On an upright 50 mm spindle, two opposed taper roller bearings carry a swinging arm, and this spacer stands between their inner rings, nominally 114 mm apart, while a locknut clamps the stack. Its length therefore sets the bearings' play. A housing with a 60 mm bore turns round it, and a bronze pad 17.3 mm in diameter, shaped to the spacer, is pressed on it near mid-height with 1.8 kN to give some 8 N·m of drag. It runs in grease, and 100 are needed a year.

Each set of bearings and each welded housing comes out slightly different, so no fixed length would leave every pair without play. The sleeve is turned long from C45 hollow bar, and one end is ground until the clamped bearings have none; 114 mm is the nominal length.

The outside is 57 mm, the surface on which the pad rubs. It clears the housing by 1.5 mm all round. With friction of 0.15 the pad gives 1.8 kN × 0.15 × 28.5 mm = 7.7 N·m.

The bore is 50.1 mm, so the sleeve slides over the spindle by hand. That leaves a wall of 3.45 mm and 580 mm² of steel to pass the nut's clamping force from ring to ring.

CAD program (CadQuery, mm):

```python
"""Shoulder sleeve."""

import cadquery as cq

HUB_GAP = 4
SHOULDER_HUB_H = 184
CONE_D = 50
CONE_W = 20
SLEEVE_D = 57
COLLAR_H = 16
CONE_SINK = 18
EDGE = 0.5


def sleeve(hub_h):
    """The locknut clamps the cones through it, so its ground length sets the bearings; the drag pad rubs on it."""
    length = HUB_GAP + hub_h - CONE_SINK - COLLAR_H - 2 * CONE_W
    return (
        cq.Workplane("XY")
        .circle(SLEEVE_D / 2)
        .circle((CONE_D + 0.1) / 2)
        .extrude(length)
        .faces("|Z")
        .edges()
        .chamfer(EDGE)
    )


result = sleeve(SHOULDER_HUB_H)
```
